Twelve pistons hang under the crossbar of a pipette, in three groups of four. One clip holds each group up against the bar. Depths count down from the bar's underside; x and y from the middle of the group's row.

- Pistons at x = ±4.5 and ±13.5. Heads are 3.6 across with their lower face at 1.1; below is a groove 2 across and 1.2 high.
- No end play, since it would falsify the dose, but each head must float 0.1 sideways in every direction.
- Bar: two bosses at x = ±9, y = 2.8, 4.4 across, faces at 0.85, each with a 1.7 hole for a 2 mm screw.
- The clip must go on with the pistons already in place, before the bar is put into its frame. The frame's wall then stands at y = 6.
- Pull on each piston: up to 0.4 N from seal drag and suction.
- Autoclaved at 121 °C. 9,000 a year.

The bosses end 0.25 mm higher than the heads' lower faces. A flat clip screwed to them is therefore bent by 0.25 mm at every piston, and needs no formed bends. That makes it a plain blank, stamped from 0.2 mm stainless spring strip.

Four forks slide into the grooves from behind. Their slots are 2.6 mm wide on a 2 mm groove, so a centred clip leaves each head 0.3 mm each way while it presses the head up. But its 2.2 mm holes let it sit 0.1 mm off on the 2 mm screws, and if it sits askew, an outer fork is up to 0.16 mm off. That still leaves 0.14 mm, where 0.1 mm is needed. Slots of 2.3 mm would leave 0.05 mm, and nothing at the outer pistons if the clip sits askew; 2.5 mm would fall just short there.

A short fork alone would be too stiff, and small errors in height would change its force greatly. So each fork hangs on a 1.4 mm wide strip along the back, which twists as the fork bends. I expect about 1.6 N a piston, four times the pull; this is an estimate to be tested.

Two tabs with 2.2 mm holes take the screws, and the free corners are rounded by 0.25 mm. The strip's back edge, at y = 5.4, clears the wall.

The part in FreeCAD (millimetres):

```python
"""Piston clip. Four forks on a narrow strip, which twists as they press the piston heads into their seats.

Drawn flat; z counts up from the clip's lower face, which lies at a depth of 1.05 under the bar.
"""

import FreeCAD as App
import Part
from FreeCAD import Vector

PITCH = 9
GROOVE_D = 2
CLIP_T = 0.2
CLIP_HOLE_D = 2.2
CLIP_SCREW_Y = 2.8
CLIP_STRIP_W, CLIP_STRIP_Y = 1.4, 4.7


def plate(width, height, x, y):
    """Plate of the clip's thickness, centred on x, y."""
    return Part.makeBox(width, height, CLIP_T, Vector(x - width / 2, y - height / 2, 0))


def groove(x):
    """Round-ended groove, open towards -y."""
    r = (GROOVE_D + 0.6) / 2  # the heads float 0.1 even if the clip sits askew on its screws
    a, b = Vector(x + r, 0, 0), Vector(x - r, 0, 0)
    c, d = Vector(x - r, -4, 0), Vector(x + r, -4, 0)
    wire = Part.Wire([
        Part.Arc(a, Vector(x, r, 0), b).toShape(),
        Part.makeLine(b, c),
        Part.makeLine(c, d),
        Part.makeLine(d, a),
    ])
    return Part.Face(wire).extrude(Vector(0, 0, CLIP_T))


strip = plate(3 * PITCH + CLIP_STRIP_W, CLIP_STRIP_W, 0, CLIP_STRIP_Y)
plates = []
cuts = []
for x in (-PITCH, PITCH):
    plates.append(plate(3.4, 4, x, CLIP_SCREW_Y))
    cuts.append(Part.makeCylinder(CLIP_HOLE_D / 2, CLIP_T, Vector(x, CLIP_SCREW_Y, 0)))
for i in range(4):
    x = (i - 1.5) * PITCH
    plates.append(plate(CLIP_STRIP_W, CLIP_STRIP_Y, x, CLIP_STRIP_Y / 2))
    plates.append(plate(4.4, 4.4, x, 0))
    cuts.append(groove(x))

clip = strip.multiFuse(plates).removeSplitter()
clip = clip.cut(cuts).removeSplitter()

# All upright corners, but not the groove's tangent lines and the screw holes
corners = [
    e for e in clip.Edges
    if e.BoundBox.ZLength > CLIP_T / 2
    and abs(e.CenterOfMass.y) > 0.1
    and abs(abs(e.CenterOfMass.x) - PITCH) > 1.5
]
result = clip.makeFillet(0.25, corners)
Part.show(result)
```
